- Electromagnet's body in a 24 V spring-applied brake round a motor shaft. Needed: 20,000 a year.
- Datum: the pole face, mm rearward; coil leads at 90°.
- Coil on its bobbin: bore 25.2, outside 38.8, length 14.3; 320 ampere-turns when hot. Two leads leave forward, sleeved to 1.8.
- Armature: diameter 51, bore 14, 0.12 ahead of the pole face. Pull wanted: well over the springs' 197 N.
- Six springs, diameter 4, 12.12 long as fitted, at radius 22.5, 0° and every 60°.
- Three M2.5 screws from the front at radius 23, and three M3 from the rear at radius 22, all at 30/150/270°.
- Housing: seat at 18.5, bore 26. A bearing's outer ring starts at 20 in that bore and must be held there; its inner ring turns, and the lip of its seal must stay free.
- Shaft: 12.5. Brake torque: 2.2 N m.

The body must lead flux round the coil, hold the springs and keep the bearing in place. Soft iron powder, pressed with the coil groove and sintered, saves turning a deep ring groove. Facing, drilling and tapping follow.

The groove runs from radius 12.5 to 19.5 and is 14.5 mm deep, so the bobbin sits 0.2 mm below the poles. The inner pole has 337 mm²; I estimate 340 N of pull, which takes about 1.3 T there. The 4 mm floor behind the groove offers 2π x 12.5 x 4 = 314 mm², nearly as much.

The spring pockets, 4.2 mm wide and 12 mm deep, leave only 0.9 mm of wall on either side, the thinnest places in the part. A 5.4 mm slot through the outer pole takes the leads.

At the rear a 25.96 mm spigot enters the housing's bore by 1.5 mm and closes on the bearing's outer ring. Its face is relieved inside diameter 19 to clear the seal's lip and the inner ring.

CAD program (FreeCAD, mm):

```python
"""Magnet body."""

import math
import FreeCAD as App
import Part
from FreeCAD import Vector

M25, M3 = 2.5, 3
PITCH = {M25: 0.45, M3: 0.5}
LEAD_IN = 0.4
REAR_BEARING, REAR_BEARING_AT = (10, 26, 8), 83  # 6000 with rubber seals and C3 clearance for its m5 seat
BRAKE_D, YOKE_AT, YOKE_BORE_D, YOKE_SPIGOT_L, YOKE_RELIEF_D = 51, 63, 14, 1.5, 19  # the spigot closes on the rear bearing's outer ring
BRAKE_SEAT_AT = REAR_BEARING_AT - YOKE_SPIGOT_L
YOKE_L = BRAKE_SEAT_AT - YOKE_AT
GROOVE_R, GROOVE_DEPTH, WIRE_SLOT_W = (12.5, 19.5), 14.5, 5.4
SPACER_R = 23
SPACER_A = 30
BRAKE_SCREW_R, BRAKE_SCREW_A = 22, SPACER_A
SPRINGS = 6
SPRING_R = 22.5
SPRING_POCKET = (4.2, 12)


def tan(a):
    return math.tan(math.radians(a))


def polar(r, a):
    return r * math.cos(math.radians(a)), r * math.sin(math.radians(a))


def ring_of(r, count, start=0):
    return [polar(r, start + 360 * k / count) for k in range(count)]


SPACERS = ring_of(SPACER_R, 3, SPACER_A)
BRAKE_SCREWS = ring_of(BRAKE_SCREW_R, 3, BRAKE_SCREW_A)
SPRING_PLACES = ring_of(SPRING_R, SPRINGS)


def revolved(*points):
    """A half section (radius, z) revolved about Z."""
    outline = [Vector(r, 0, z) for r, z in points]
    face = Part.Face(Part.makePolygon(outline + outline[:1]))
    turned = face.revolve(Vector(0, 0, 0), Vector(0, 0, 1), 360)
    return Part.makeSolid(turned.Shells[0])


def drilled(d, thread_l, pitches=3):
    """Depth of the tap drill's full diameter, so many pitches past the thread."""
    return thread_l + pitches * PITCH[d]


def tapped(d, thread_l, pitches=3):
    """A blind tapped hole from z = 0 down."""
    r, deep = (d - PITCH[d]) / 2, drilled(d, thread_l, pitches)
    return revolved((0, 0), (d / 2, 0), (d / 2, -thread_l), (r, -thread_l), (r, -deep), (0, -deep - r / tan(70)))


def facing(places, z, way=1):
    """Places on a face at z that looks along +Z or -Z."""
    turn = App.Rotation(Vector(1, 0, 0), 0 if way > 0 else 180)
    return [App.Placement(Vector(x, y, z), turn) for x, y in places]


YOKE_THREAD_L = {M25: 5.5, M3: 7}


def yoke_outline():
    r, spigot, end, bore = BRAKE_D / 2, (REAR_BEARING[1] - 0.04) / 2, YOKE_L + YOKE_SPIGOT_L, YOKE_BORE_D / 2
    relief = YOKE_RELIEF_D / 2
    return [(bore, 0), (r - LEAD_IN, 0), (r, LEAD_IN), (r, YOKE_L - 0.6), (r - 0.6, YOKE_L), (spigot, YOKE_L), (spigot, end - LEAD_IN), (spigot - LEAD_IN, end), (relief, end), (relief - 0.5, end - 0.5), (bore, end - 0.5)]


def coil_groove():
    """The ring for the coil, and the slot for its leads."""
    inner, outer = GROOVE_R
    half, top, round_r = WIRE_SLOT_W / 2, BRAKE_D / 2 + 1, 0.8

    # centre of the rounding between the ring and the slot's side
    cx = half + round_r
    cy = math.sqrt((outer + round_r) ** 2 - cx ** 2)
    a = math.degrees(math.atan2(cy, cx))
    x, y = polar(outer, a)
    dx, dy = polar(round_r, 180 + a / 2)
    mx, my = cx + dx, cy + dy

    outline = Part.Wire([
        Part.Arc(Vector(-x, y, 0), Vector(0, -outer, 0), Vector(x, y, 0)).toShape(),
        Part.Arc(Vector(x, y, 0), Vector(mx, my, 0), Vector(half, cy, 0)).toShape(),
        Part.LineSegment(Vector(half, cy, 0), Vector(half, top, 0)).toShape(),
        Part.LineSegment(Vector(half, top, 0), Vector(-half, top, 0)).toShape(),
        Part.LineSegment(Vector(-half, top, 0), Vector(-half, cy, 0)).toShape(),
        Part.Arc(Vector(-half, cy, 0), Vector(-mx, my, 0), Vector(-x, y, 0)).toShape(),
    ])
    groove = Part.Face(outline).extrude(Vector(0, 0, GROOVE_DEPTH))
    return groove.cut(Part.makeCylinder(inner, GROOVE_DEPTH))


body = revolved(*yoke_outline())
body = body.cut(coil_groove())
for x, y in SPRING_PLACES:
    body = body.cut(Part.makeCylinder(SPRING_POCKET[0] / 2, SPRING_POCKET[1], Vector(x, y, 0)))
for place in facing(SPACERS, 0, -1):
    body = body.cut(tapped(M25, YOKE_THREAD_L[M25]).transformed(place.toMatrix()))
for place in facing(BRAKE_SCREWS, YOKE_L):
    body = body.cut(tapped(M3, YOKE_THREAD_L[M3]).transformed(place.toMatrix()))

result = body.removeSplitter()
Part.show(result)
```
